Job: the pull piece at the back end of a snap hook's locking bolt. It takes the pull ring and stops the bolt when the spring drives it home.

Positions in mm along the bolt from the hook's front face, with the bolt home:

- The bolt ends in an M5 × 0.5 thread with a dog point, 4.2 diameter, from 41.5 to 43. The joint must be tight.
- The stop is the floor of an 8.5 recess at 36.5, with a 5.2 hole in its middle. The hook's back surface crosses the axis at about 46.
- The return blow is estimated at 5 kN.
- The ring is 25 outside, two turns of 1.4 wire side by side, 2.85 in all. It must hang free behind the hook and swing.
- Hand pull up to 100 N.
- Salt water; 2,000 a year.

One turned piece of 316 does both jobs: a collar to stop the bolt and a flat eye for the ring.

The collar is 8 mm across, with 0.25 a side in the recess, and starts at 36.5. Its landing ring, between the chamfer and the 5.2 hole, is 19.5 mm², so the blow gives 256 MPa there. I expect the floor to bed in a little.

The hole is threaded for 5.75 mm and runs on plain, 4.5 wide, to a flat floor at 6.5. The dog point passes the last thread and seats on that floor, so the joint can be tightened hard.

Behind the collar a 6 mm stem is milled to 4 mm thick from 45 on. A 3.3 hole at 50 lets both turns of the ring through and keeps it behind the hook's back. The wall beside the hole is 1.35 mm at mid-thickness and 0.6 mm at the flats, plenty for 100 N.

The model, in OpenSCAD:

```openscad
// Plunger tail. The stop and ring eye on the locking bolt's back end. z runs along the bolt from the hook's front face, with the bolt home.

$fn = 96;

EDGE = 0.4; // chamfer on both end rims
COLLAR_D = 8;
COLLAR_L = 7.5;
COLLAR_AT = 36.5;
STUD_D = 5;
STUD_PITCH = 0.5;
STUD_L = 6.5;
TAPPED = STUD_L - 1.5 * STUD_PITCH;
TAIL_D = 6;
TAIL_FLATS = 4;
FLATS_AT = 45;
TAIL_END = 53;
RING_HOLE = 3.3;
RING_AT = 50;

eps = 0.01;

module tail() {
    rotate_extrude()
        polygon([
            [0, COLLAR_AT],
            [COLLAR_D / 2 - EDGE, COLLAR_AT],
            [COLLAR_D / 2, COLLAR_AT + EDGE],
            [COLLAR_D / 2, COLLAR_AT + COLLAR_L],
            [TAIL_D / 2, COLLAR_AT + COLLAR_L],
            [TAIL_D / 2, TAIL_END - EDGE],
            [TAIL_D / 2 - EDGE, TAIL_END],
            [0, TAIL_END]
        ]);
}

module flats() {
    for (side = [1, -1])
        translate([side * (TAIL_FLATS + TAIL_D) / 2, 0, FLATS_AT + TAIL_END / 2])
            cube([TAIL_D, TAIL_D, TAIL_END], center = true);
}

module stud_hole() {
    translate([0, 0, COLLAR_AT - eps]) {
        cylinder(d = STUD_D, h = TAPPED + eps);
        cylinder(d = STUD_D - STUD_PITCH, h = STUD_L + eps);
    }
}

module ring_hole() {
    translate([0, 0, RING_AT])
        rotate([0, 90, 0])
            cylinder(d = RING_HOLE, h = 2 * TAIL_D, center = true);
}

difference() {
    tail();
    flats();
    stud_hole();
    ring_hole();
}
```
